- Drives the first joint of a robot from a motor beside the joint's axis.
- Datum: the motor's mounting face, distances along its shaft.
- Shaft: 14 mm, with a 5 mm key, from a 17 mm shoulder at 3 mm to its end at 25 mm; M5 thread in the end, for a screw with a washer 20 mm across and 1.5 mm thick.
- Mating wheel: 63 teeth, normal module 1, left-hand helix 15.4°, 55.5 mm away. Its teeth lie between 12 and 25.5 mm.
- The motor goes in with this part on it, through a 50 mm bore.
- Up to 5,500 rpm and 3 N m, reversing all day, dipping in fluid grease. It should run quietly and come off for service.
- 4,000 a year.

Centre distance and wheel fix the teeth: 2 × 55.5 × cos 15.4° − 63 = 44, right-hand. Their tips measure 47.6 mm across and pass the 50 mm bore with 1.2 mm all round.

At 5,500 rpm the pitch line runs at 13 m/s, so wear and noise matter more than strength: 3 N m at 22.8 mm is only 130 N. Toughened 42CrMo4 is turned, broached and hobbed; nitriding and honing outside give hard, true flanks with little distortion.

The toothed part is 14.5 mm wide and overlaps the wheel by 1 mm on the motor's side. An 8 mm hub, 26 mm across, lifts it to the wheel and leaves 3.7 mm over the keyway.

The whole is 22.5 mm long on 22 mm of shaft. The end screw therefore clamps it against the shoulder, and it still slides off.

The part in build123d (millimetres):

```python
"""Pinion. z = 0 is the teeth's end on the motor's side, 11 mm from the motor's mounting face; z points toward the shaft's end."""

import math
from collections import namedtuple
from build123d import *

Motor = namedtuple("Motor", "watts torque square length flange pilot pcd screw shaft reach key cap grams neck end", defaults=(0, 0))  # neck, end: the shaft's shoulder and centre thread


def radial(radius, angle, at=(0, 0)):
    return at[0] + radius * math.cos(math.radians(angle)), at[1] + radius * math.sin(math.radians(angle))


KEYWAY = {2: (1.2, 1), 3: (1.8, 1.4), 4: (2.5, 1.8), 5: (3, 2.3), 6: (3.5, 2.8)}  # DIN 6885: depth in the shaft and in the hub
LEAD_IN = 0.5
SNUG = 0.01
MOTOR_1 = Motor(600, 1.91, 60, 122, 7, 50, 70, 5, 14, 25, 5, 54, 1900, 17, 5)
GEAR_MODULE, PINION_TEETH, WHEEL_TEETH, GEAR_CENTRES, BACKLASH = 1, 44, 63, 55.5, 0.06  # the pinion passes the motor's pilot bore
FACE_MODULE = 2 * GEAR_CENTRES / (PINION_TEETH + WHEEL_TEETH)
HELIX = math.degrees(math.acos(GEAR_MODULE / FACE_MODULE))  # the pinion is right-handed; 1.1 pitches of overlap, for 13 m/s at top speed
PINION_WIDTH = 14.5
PINION_HUB = 8
PINION_HUB_D = 26


def turned(*outline):
    """A body of revolution about z, from (radius, z) corners; a third size rounds its corner."""
    section = Face(Wire.make_polygon([(r, 0, z) for r, z, *_ in outline]))
    for r, z, blend in (corner for corner in outline if len(corner) == 3):
        section = section.fillet_2d(blend, section.vertices().sort_by_distance((r, 0, z))[:1])
    return Solid.revolve(section, 360, Axis.Z)


def tube(outer, inner, low, high):
    return turned((inner / 2, low), (outer / 2, low), (outer / 2, high), (inner / 2, high))


def block(x, y, z):
    return Solid.make_box(x[1] - x[0], y[1] - y[0], z[1] - z[0], Plane((x[0], y[0], z[0])))


def gear_tip(teeth):
    return FACE_MODULE * teeth / 2 + GEAR_MODULE


def gear_turn(teeth, height):
    """The angle by which helical teeth wind over this height."""
    return math.degrees(2 * height * math.tan(math.radians(HELIX)) / (FACE_MODULE * teeth))


def gear_face(teeth):
    """Involute teeth of 20 degrees square to the flank, cut across the axis; one points along x."""
    pitch, angle = FACE_MODULE * teeth / 2, math.atan(math.tan(math.radians(20)) * FACE_MODULE / GEAR_MODULE)
    flank = []
    for r in (pitch - 1.25 * GEAR_MODULE, pitch, gear_tip(teeth)):
        roll = math.acos(pitch * math.cos(angle) / r)
        flank.append((r, math.degrees((math.pi * FACE_MODULE / 2 - BACKLASH) / (2 * pitch) + math.tan(angle) - angle - math.tan(roll) + roll)))
    edges, step = [], 360 / teeth
    for k in range(teeth):
        up, down = [radial(r, k * step - a) for r, a in flank], [radial(r, k * step + a) for r, a in flank[::-1]]
        edges += [Edge.make_three_point_arc(*up), Edge.make_line(up[-1], down[0]), Edge.make_three_point_arc(*down),
                  Edge.make_line(down[-1], radial(flank[0][0], (k + 1) * step - flank[0][1]))]
    return Face(Wire(edges))


def helical_teeth(teeth, hand, low, high):
    return Solid.extrude_linear_with_rotation(gear_face(teeth).moved(Pos(0, 0, low)), (0, 0, low), (0, 0, high - low), hand * gear_turn(teeth, high - low))


def keyway(shaft, key, low, high):
    return block((0, shaft / 2 + KEYWAY[key][1]), (-key / 2, key / 2), (low, high))


def pinion_bore():
    """Made to 14 H7, drawn at 14.02: the pinion slides onto its key, and the end screw clamps it against the shaft's shoulder."""
    r = MOTOR_1.shaft / 2 + SNUG
    return [(r + LEAD_IN, PINION_WIDTH), (r, PINION_WIDTH - LEAD_IN), (r, LEAD_IN - PINION_HUB), (r + LEAD_IN, -PINION_HUB)]


with BuildPart() as pinion:
    add(helical_teeth(PINION_TEETH, 1, 0, PINION_WIDTH))
    add(tube(PINION_HUB_D, 0, -PINION_HUB, 0))
    add(turned((0, PINION_WIDTH), *pinion_bore(), (0, -PINION_HUB)), mode=Mode.SUBTRACT)
    add(keyway(MOTOR_1.shaft, MOTOR_1.key, -PINION_HUB, PINION_WIDTH), mode=Mode.SUBTRACT)

result = pinion.part
```
